- Keeps two 2 mm side plates of a quadcopter 4 mm apart where an arm's hinge bracket is screwed on, and takes the arm's wires through them.
- Datum: centre of the wires' window, (aft, up), in mm.
- Both plates have a window of 9.6 x 11.2 mm with 3 mm corners at the datum.
- Three 2.2 mm screws clamp the stack: (-7.8, -7.6), (9.5, -7.6) and (-7.8, 0.4).
- Through the window go three 1.8 mm wires, whose plugs are 3.2 mm thick, and one 1.5 mm lead. They move whenever the arm folds, and the plates' cut edges would chafe them.
- The left and right sides each need one: 10,000 a year.
- A hard landing puts about 2 N m on the bracket.

Loose washers at three screws would space the plates, but somebody would have to hold them in place, and the wires would still rub on laminate. I join three eyes and a sleeve into one moulding.

The eyes are 5 mm across and 4 mm high, round 2.4 mm holes, so the screws clamp solid material and can't pinch the plates together. Webs tie them to the sleeve. The sleeve runs through the full 8 mm of the stack. Its ends are spigots that fill the windows with 0.08 mm of play a side, growing to 0.2 at the tips for easy entry, and they locate both plates. The bore is 7 x 8.6 mm and widens slightly toward both ends. That flare is less than 0.1 mm a side, and alone it would leave the two mouths with square edges of glass-filled nylon, which would chafe the wires as they move. So both mouths have a 0.5 mm radius all round; the wall is about 1 mm thick there, so it has room for that.

The piece is the same on both faces, so one mould with two like halves serves the left and the right side. PA6-GF30 creeps little under the screws.

The model, in CadQuery:

```python
"""Front spacer. x runs aft and y up; the datum, the centre of the wires' window, is at (-48.7, 57.4), and z = 0 lies midway between the plates."""

import math

import cadquery as cq

CLEAR = 2.4
PLATE, GAP = 2, 4
STACK = 2 * PLATE + GAP
BRACKET_SCREWS = {"front": [(-56.5, 49.8), (-39.2, 49.8), (-56.5, 57.8)], "rear": [(39.6, 49.8), (54.5, 49.8), (54.5, 57.8)]}
WIRE_WINDOW = {"front": (-48.7, 57.4), "rear": (45, 57.4)}
WINDOW_SIZE, SLEEVE_BORE, SPACER_EYE = (9.6, 11.2, 3), (7, 8.6, 1.8), 5  # width, height and corner
MOUTH_ROUND = 0.5


def ring(z, width, height, corner):
    """A rectangle with rounded corners around the wires' window, at height z."""
    sketch = cq.Sketch().rect(width, height).vertices().fillet(corner).reset()
    return sketch.moved(cq.Location(cq.Vector(*WIRE_WINDOW[end], z)))


end = "front"

centre, (width, height, corner) = cq.Vector(*WIRE_WINDOW[end]), WINDOW_SIZE
part = (
    cq.Workplane("XY", origin=centre.toTuple())
    .box(width + 1.2, height + 1.2, GAP)
    .edges("|Z")
    .fillet(corner + 0.6)
)
for place in BRACKET_SCREWS[end]:
    arm = cq.Vector(*place) - centre
    part = part.union(
        cq.Workplane("XY", origin=(centre + arm * 0.5).toTuple())
        .slot2D(arm.Length + SPACER_EYE - 1.2, SPACER_EYE - 1.2, math.degrees(math.atan2(arm.y, arm.x)))
        .extrude(GAP / 2, both=True)
    )
screws = cq.Workplane("XY").pushPoints(BRACKET_SCREWS[end])
part = part.union(screws.circle(SPACER_EYE / 2).extrude(GAP / 2, both=True))
screws = cq.Workplane("XY").pushPoints(BRACKET_SCREWS[end])
part = part.cut(screws.circle(CLEAR / 2).extrude(GAP / 2, both=True))

for way in (1, -1):
    collar = [ring(way * z, width - 2 * play, height - 2 * play, corner - play) for z, play in ((GAP / 2, 0.08), (STACK / 2, 0.2))]
    bore = [ring(way * z, *[size + flare for size in SLEEVE_BORE]) for z, flare in ((0, 0), (STACK / 2, 0.15))]
    part = part.union(cq.Workplane("XY").placeSketch(*collar).loft())
    part = part.cut(cq.Workplane("XY").placeSketch(*bore).loft())

# The wires rub on both mouths of the bore, so these are rounded
tips = part.faces("<Z or >Z").vals()
mouths = [edge for tip in tips for wire in tip.innerWires() for edge in wire.Edges()]
part = part.newObject(mouths).fillet(MOUTH_ROUND)

result = part
```
